- Links a 2 t hoist's body to its trolley, in as little height as possible: every millimetre here is lost to the hook.
- Datum: midway between the trolley's two bolts, on their line; x along the beam, y up, mm.
- Trolley bolts: 27 across, at x ±108, square to the x-y plane.
- Body: two 16 mm pins at (15, −74) and (61, −74). They cross a slot 17 wide at its floor, which lies at y −92 under the pins.
- Chain guide below: centred on x −40, 124 wide, top at y −74, corners rounded 58.
- Beam's underside: y 41.5.
- Load: the hook pulls down at x 38 with 19.6 kN rated, and 28.4 kN when the overload clutch slips.
- 3,000 a year, for dusty workshops.

A flat plate between bolts and pins is the lowest link there is: the pins sit only 74 mm under the bolts. It is laser-cut from 15 mm plate, which leaves 1 mm a side in the slot.

The lower edge follows what lies beneath. It drops to y −90 round the pins and steps up to y −70 over the chain guide, 4 mm clear of its top. That step leaves a neck 31 mm deep, the most stressed place. With the clutch slipping, the far bolt carries 28.4 × 70 / 216 = 9.2 kN, and the neck sees 9,200 N × 89 mm / 2,400 mm³ = 341 MPa. S355 would be at the edge of yielding, so the plate is 42CrMo4, quenched and tempered.

The hook hangs midway between the pins, so each takes 14.2 kN. The 8 mm of plate under each hole shears at 14,200 / (2 × 8 × 15) = 59 MPa. The pin holes are reamed; the bolts' eyes are cut to 27.5 mm.

The part in CadQuery (millimetres):

```python
"""Hanger."""

import cadquery as cq

AXIS_X, AXIS_Z = -40, 723
BOLT_X = 108
BOLT_Z = 855
BOLT_D = 27
BOLT_HOLE = BOLT_D + 0.5
HANGER_T, HANGER_EYE, PIN_D = 15, 27, 16
HANGER_PINS = [(55, 58), (101, 58)]
LEAD_IN = 0.5

# corners (x, y) or (x, y, radius)
HANGER_OUTLINE = [
    (-128, -18), (-86, -70, 20), (-15, -70, 10), (7, -90, 15), (70, -90, 20), (128, -18),
    (BOLT_X, 0), (84, 12), (62, -39, 20), (-62, -39, 20), (-84, 12), (-BOLT_X, 0),
]
BOLTS = [(-BOLT_X, 0), (BOLT_X, 0)]

hanger = (
    cq.Workplane("XY", origin=(0, 0, -HANGER_T / 2))
    .polyline([c[:2] for c in HANGER_OUTLINE])
    .close()
    .extrude(HANGER_T)
)
for x, y, radius in (c for c in HANGER_OUTLINE if len(c) == 3):
    hanger = hanger.edges("|Z").edges(cq.selectors.NearestToPointSelector((x, y, 0))).fillet(radius)

eyes = (
    cq.Workplane("XY", origin=(0, 0, -HANGER_T / 2))
    .pushPoints(BOLTS)
    .circle(HANGER_EYE)
    .extrude(HANGER_T)
)
hanger = hanger.union(eyes)
hanger = hanger.faces(">Z").workplane(origin=(0, 0, 0)).pushPoints(BOLTS).hole(BOLT_HOLE)

# load pins: reamed through, with a 30 degree lead-in
result = (
    hanger.faces(">Z")
    .workplane(origin=(0, 0, 0))
    .pushPoints([(x + AXIS_X, y + AXIS_Z - BOLT_Z) for x, y in HANGER_PINS])
    .cskHole(PIN_D, PIN_D + 2 * LEAD_IN, 60)
)
```
